Background: a safety pawl on a lift carriage catches it if the chain breaks. This is the pivot that the pawl turns on.

- The pawl is 12 mm thick and sits in a fork of two 5 mm steel plates, with 0.5 mm of play on each side; 23 mm over all. All three have 16 mm reamed holes.
- The pawl must swing freely at all times, moved only by a light spring.
- In a catch, the pawl presses on its pivot with 19.5 kN.
- On one side of the fork a rail leaves 23 mm of depth and 16 mm around the axis. A guide wheel in the rail, which starts 4 mm from the fork, leaves 14.8 mm. The other side is open enough for a spanner.
- It has to stay put under vibration and come out for service. It is fitted and taken out with the carriage off its rails.
- 300 a year.

A tight nut must not squeeze the fork, or the light spring couldn't move the pawl. So the pin has a shoulder of 23.5 mm, half a millimetre longer than the fork is wide, and the lock nut tightens against the shoulder.

The shank is 15.9 mm, which turns freely in 16 mm holes. In double shear it carries 19.5 kN / 397 mm² = 49 MPa. Bending is the larger part: 9.75 kN x 6 mm / 395 mm³ = 148 MPa. C45 takes this with ample margin.

The head faces the rail. At 24 mm across and 6 mm thick it fits the space there, 2.8 mm clear of the guide wheel. Being round, it must be held with grips while the lock nut is turned. The rail leaves no room for grips, nor for drawing out a pin 47.5 mm long, so both are done with the carriage off its rails. The other end has an M12 thread with a 3.5 mm relief, so the nut reaches the shoulder.

The pin is turned from bar in one chucking, parted off and zinc plated.

The part in CadQuery (millimetres):

```python
"""Pawl pin."""

import cadquery as cq

PLATE = 5
THICK = 12
SLIDE_FIT = 0.1
LEAD_IN = 0.5
THREAD_RELIEF = 3.5
PIN_D = 16
PIN_HEAD = (24, 6)
CHEEK_X = 48
PAWL_PLAY = 0.5
PAWL_X = CHEEK_X - PLATE - PAWL_PLAY - THICK
PAWL_LUG_X = PAWL_X - PAWL_PLAY - PLATE

grip = CHEEK_X - PAWL_LUG_X
shoulder = grip + 0.5

head = (
    cq.Workplane("XY", origin=(0, 0, -PIN_HEAD[1]))
    .circle(PIN_HEAD[0] / 2)
    .extrude(PIN_HEAD[1])
    .edges("%CIRCLE")
    .chamfer(LEAD_IN)
)
shank = (
    cq.Workplane("XY")
    .circle((PIN_D - SLIDE_FIT) / 2)
    .extrude(shoulder)
    .faces(">Z")
    .edges()
    .chamfer(LEAD_IN)
)
relief = (
    cq.Workplane("XY", origin=(0, 0, shoulder))
    .circle(9.5 / 2)
    .extrude(THREAD_RELIEF)
)
thread = (
    cq.Workplane("XY", origin=(0, 0, shoulder + THREAD_RELIEF))
    .circle(12 / 2)
    .extrude(18 - THREAD_RELIEF)
    .edges("%CIRCLE")
    .chamfer(LEAD_IN)
)

pin = head.union(shank).union(relief).union(thread)

result = pin
```
